- Middle gear of a toy car's drive: it slows the input 4:1 and drives the axle gear at another 4:1. 100,000 a year.
- Datum: the middle of its pin, which is 1 mm steel; y along the pin.
- Tooth system: module 0.4, 20°. Eight-tooth gears are shifted +0.5 and 32-tooth gears -0.5. Both centre distances are 8.02 mm.
- Input: an 8-tooth pinion from y = 1.65 to 3.85. Next to it on the same shaft is a disc with teeth, 5.6 mm in radius, from y = -0.2 to 1.65.
- Output: a 32-tooth gear from y = -0.9 to 0.9.
- Case walls at y = -4.53 and 4.37; room 7 mm in radius.
- About 670 rpm, unlubricated. Worst load: 2.3 N on the output teeth, if the car is pushed with its motor jammed.

Two 4:1 steps with those partners ask for a 32-tooth wheel and an 8-tooth pinion on one body. Acetal runs dry on steel and moulds in one shot. Both sets of teeth lie in the same mould half, so they run true to each other.

The wheel is 1.8 mm wide and sits at y = 2.05 to 3.85, which clears the neighbour's disc by 0.4 mm. Beside that disc only the pinion passes. Its tips are at 2.12 mm radius, with 8.02 - 5.6 = 2.42 mm available. The pinion runs on to the far end and serves as the hub.

A boss 2.2 mm across and 0.5 mm long at each end keeps teeth and gate off the walls. Overall length is 8.7 mm in 8.9 mm of room. The bore is 1.08 mm, which leaves 0.8 mm of wall under the pinion's teeth.

The part in CadQuery (millimetres):

```python
"""Compound gear. About z, which is the brief's y, its middle at the origin: a long pinion and the wheel between two thrust bosses."""

import math
import cadquery as cq

MODULE = 0.4  # at 0.3 the pinions' walls would not fill
PINION_TEETH = 8
GEAR_TEETH = 32
SHIFT, BACKLASH = 0.5, 0.04
GEAR_W = 1.8
GEAR_L = 8.7
THRUST_D = 2.2
THRUST = 0.5
PIN_BORE = 1.08
LEAD = 0.2


def pinion_half_angle(radius, teeth=PINION_TEETH, shift=SHIFT):
    """Half the angle that an involute tooth of 20 degrees spans at a radius."""
    pressure, pitch = math.radians(20), MODULE * teeth / 2
    here = math.acos(min(pitch * math.cos(pressure) / radius, 1))
    thickness = MODULE * (math.pi / 2 + 2 * shift * math.tan(pressure)) - BACKLASH / 2
    return thickness / (2 * pitch) + (math.tan(pressure) - pressure) - (math.tan(here) - here)


def spur(teeth, shift, z, width):
    """A spur gear from z upwards, one tooth along +x."""
    pitch = MODULE * teeth / 2
    root = pitch - MODULE * min(1.25 - shift, 1.65 - 2 * shift)
    tip = pitch + MODULE * min(1 + shift, 1.3)
    start = pitch * math.cos(math.radians(20))
    middle, step = (start + tip) / 2, 2 * math.pi / teeth
    foot, waist, crest = (pinion_half_angle(r, teeth, shift) for r in (start, middle, tip))

    def polar(r, angle):
        return (r * math.cos(angle), r * math.sin(angle))

    outline = cq.Workplane("XY", origin=(0, 0, z)).moveTo(*polar(root, -foot))
    for k in range(teeth):
        a = k * step
        outline = (
            outline.lineTo(*polar(start, a - foot))
            .threePointArc(polar(middle, a - waist), polar(tip, a - crest))
            .lineTo(*polar(tip, a + crest))
            .threePointArc(polar(middle, a + waist), polar(start, a + foot))
            .lineTo(*polar(root, a + foot))
            .lineTo(*polar(root, a + step - foot))
        )
    return outline.close().extrude(width)


end = GEAR_L / 2 - THRUST
gear = (
    cq.Workplane("XY")
    .cylinder(GEAR_L, THRUST_D / 2)
    .union(spur(PINION_TEETH, SHIFT, -end, 2 * end - GEAR_W))
    .union(spur(GEAR_TEETH, -SHIFT, end - GEAR_W, GEAR_W))
)

# Through a gear, with a lead-in at the end that the pin enters.
gear = gear.faces("<Z").workplane(origin=(0, 0, 0)).hole(PIN_BORE)
gear = gear.faces("<Z").edges(cq.selectors.RadiusNthSelector(0)).chamfer(LEAD)

result = gear
```
